A 750 mm saw blade, 5 mm thick, is clamped on a robot's spindle between a fixed inner flange and this loose outer one. Crews take it off at every blade change. The inner flange grips the blade between radii of 62 and 80 mm. The arbor, 30 mm in diameter, ends 7.5 mm beyond the blade's outer face, and one central M16 screw pulls everything together. Two 10 mm driving pins on a 60 mm circle stand 6 mm out of that face. The blade runs at 2000 rpm, with up to 100 N m when driven or braked. The screw must not feel that torque, or it could work loose. Keep within 90 mm of the axis, so that the cut stays deep. 150 a year, plus spares.

The blade should be gripped at the rim, directly opposite the inner flange. So the face is relieved by 1 mm inside 62 mm radius and bears only from there to its 80 mm edge. A full flat face could touch near the centre first and let the blade wobble.

A 30 mm bore centres the flange on the arbor. It ends 9 mm from the blade and the arbor 7.5 mm, so the screw always pulls on the blade and never on the arbor's end. Beyond it, a 17.5 mm hole passes the screw.

Two 10.2 mm holes take the pins, which reach 5 mm into them. They turn the flange with the blade and keep torque off the screw. At 100 N m, each pin carries 100 / 0.06 = 1.7 kN if they share it evenly. The play in the holes may leave it all to one pin, which then carries 100 / 0.03 = 3.3 kN: 42 MPa in shear, which is little for a steel pin.

It is turned from C45 bar, 20 mm thick at the hub and tapering to 12 mm near the rim, where it bends less. Blackening limits rust.

CAD program (OpenSCAD, mm):

```openscad
// Blade flange.

$fn = 192;
eps = 0.01;

LEAD_IN = 0.5;  // chamfer at seats, spigots and shaft ends

ARBOR_D = 30;
BLADE_FLANGE_R = 80;
BLADE_FLANGE_T = 20;
BLADE_RIM = 62;
BLADE_RECESS = 1;
ARBOR_NOSE = 7.5;
BLADE_PINS = 2;
BLADE_PINS_D = 10;
BLADE_PINS_CIRCLE_D = 60;

// (radius, z) corners
BLADE_FLANGE = [
    [9.25, -ARBOR_NOSE - 1.5],
    [8.75, -ARBOR_NOSE - 2],
    [8.75, LEAD_IN - BLADE_FLANGE_T],
    [9.25, -BLADE_FLANGE_T],
    [38, -BLADE_FLANGE_T],
    [BLADE_FLANGE_R - 1, -12],
    [BLADE_FLANGE_R, -11],
    [BLADE_FLANGE_R, -LEAD_IN],
    [BLADE_FLANGE_R - LEAD_IN, 0],
    [BLADE_RIM, 0],
    [BLADE_RIM - BLADE_RECESS, -BLADE_RECESS],
    [ARBOR_D / 2 + LEAD_IN, -BLADE_RECESS],
    [ARBOR_D / 2, -BLADE_RECESS - LEAD_IN],
    [ARBOR_D / 2, -ARBOR_NOSE - 1.5]
];

// Clearance holes for the blade pins
module pin_holes() {
    for (k = [0 : BLADE_PINS - 1])
        rotate([0, 0, 360 * k / BLADE_PINS])
            translate([BLADE_PINS_CIRCLE_D / 2, 0, -BLADE_FLANGE_T - eps])
                cylinder(d = BLADE_PINS_D + 0.2, h = BLADE_FLANGE_T - BLADE_RECESS + 2 * eps);
}

difference() {
    rotate_extrude() polygon(BLADE_FLANGE);
    pin_holes();
}
```
